This part joins a balancer's pull rod to a pin on a robot's swinging arm. On the pin sits a spherical plain bearing, 35 × 55 mm, with a 25 mm wide ball and a 20 mm wide outer ring; that outer ring must be free to slide along the pin's axis, so that the rod finds its own plane. Measured from the pin's axis, the shoulder of the 40 mm rod stands at 62 mm, and its M24 × 2 thread reaches inward from 57 to 31 mm. The arm's face lies 22 mm beside the bearing's middle. The rod pulls with 4 to 24.5 kN at every swing, indoors. We build 300 a year.

The load is a pulsating pull, and the piece is small, so I mill it from a block of 42CrMo4 and blacken it.

The bore is 55.02 mm and runs straight through, so the bearing's outer ring can slide. The eye is 34 mm wide, which gives the 20 mm ring room to move and leaves 5 mm to the arm's face.

Round the bore the outside radius is 42 mm, a wall of 14.5 mm. Both walls together carry 24,500 N / (2 × 14.5 × 34 mm²) = 25 MPa, low enough for endless swings.

The shank narrows to 48 mm at its end, where most of the rod's 40 mm shoulder seats; it overhangs the 34 mm thickness by 3 mm a side. The M24 × 2 thread is tapped right through into the bore, so there is no blind end to clear of chips. The rod engages 26 mm of it and stops 3.5 mm short of the bearing.

The part in CadQuery (millimetres):

```python
"""Rod eye."""

import cadquery as cq

LEAD_IN = 1
SLIDING = 0.02

EYE_R, EYE_SHANK, EYE_W = 42, 62, 34
ROD_THREAD = 24
EYE_BEARING_D = 55  # spherical plain bearing GE35: it takes the rod's skew, and its outer ring slides in the eye to find the rod's plane
BORE_D = EYE_BEARING_D + SLIDING

eye = (
    cq.Workplane("XY")
    .workplane(offset=-EYE_W / 2)
    .moveTo(0, -EYE_R)
    .threePointArc((EYE_R, 0), (0, EYE_R))
    .lineTo(-20, EYE_R)
    .lineTo(-EYE_SHANK, 24)
    .lineTo(-EYE_SHANK, -24)
    .lineTo(-20, -EYE_R)
    .close()
    .extrude(EYE_W)
)

# Shoulders, then the corners of the shank's end
eye = eye.edges("|Z").edges(">>X[1]").fillet(40)
eye = eye.edges("|Z").edges("<X").fillet(3)

# Bearing seat with its lead-in
eye = (
    eye.faces(">Z")
    .workplane(origin=(0, 0, 0))
    .cskHole(BORE_D, BORE_D + 2 * LEAD_IN, 90)
)

# Rod thread
eye = eye.faces("<X").workplane(origin=(0, 0, 0)).hole(ROD_THREAD, 36 + 1)

result = eye
```
